Where one tube of a microphone pole slides inside another, the inner tube's tail has a little play and would knock. The microphone would pick that up. This piece takes up the play.

- It sits on the outside of a 26 mm aluminium tube, inside a 28 mm anodised bore along which it rubs.
- It lies in a window of a plastic guide: 4.5 to 17.5 mm from the tube's tail, 124 degrees round, open right through.
- The guide itself has 0.3 mm of play on the diameter.
- The tube must still slide by hand, with a light drag so that a loosened section doesn't run freely.
- It must stay put while the tube slides both ways, and work in dust and cold.
- Two per pole, opposite each other: 60,000 a year.

The gap between tube and bore is 1.0 mm. Felt 1.2 mm thick is squeezed by 0.2 mm, a sixth of its thickness. That keeps it touching on both sides as the tail moves through its play, and gives the drag. Felt is quiet and soft, and doesn't scratch the anodising. How hard it drags, dry and wet, has to be tested.

The pad is 12 mm long and covers 120 degrees. In its window that leaves 0.5 mm at each end and 2 degrees on each side, enough to place it by hand. The window's edges then keep it from creeping, and a self-adhesive back holds it on the tube.

It is one thickness throughout, so it is cut flat from sheet with a steel-rule die and bends round the tube when it is stuck on.

The model, in CadQuery:

```python
"""Large felt pad."""

import cadquery as cq

BASE_D = 30
STEP = 4
MIDDLE_D = BASE_D - STEP
PAD_AT, PAD_L, PAD_ARC, PAD_T = 5, 12, 120, 1.2  # self-adhesive, squeezed 0.2 by the next tube's bore


def half_section(points, outside=0):
    """A section for revolving about z, through (radius, z) points; radii count from outside."""
    return cq.Workplane("XZ").polyline([(outside + r, z) for r, z in points]).close()


def sector(d, thickness, z, length, arc):
    """Part of a band on a tube of diameter d, even about +x."""
    wall = half_section([(0, z), (thickness, z), (thickness, z + length), (0, z + length)], d / 2)
    return wall.revolve(arc, (0, 0, 0), (0, 1, 0)).rotate((0, 0, 0), (0, 0, 1), -arc / 2)


d = MIDDLE_D

result = sector(d, PAD_T, PAD_AT, PAD_L, PAD_ARC)
```
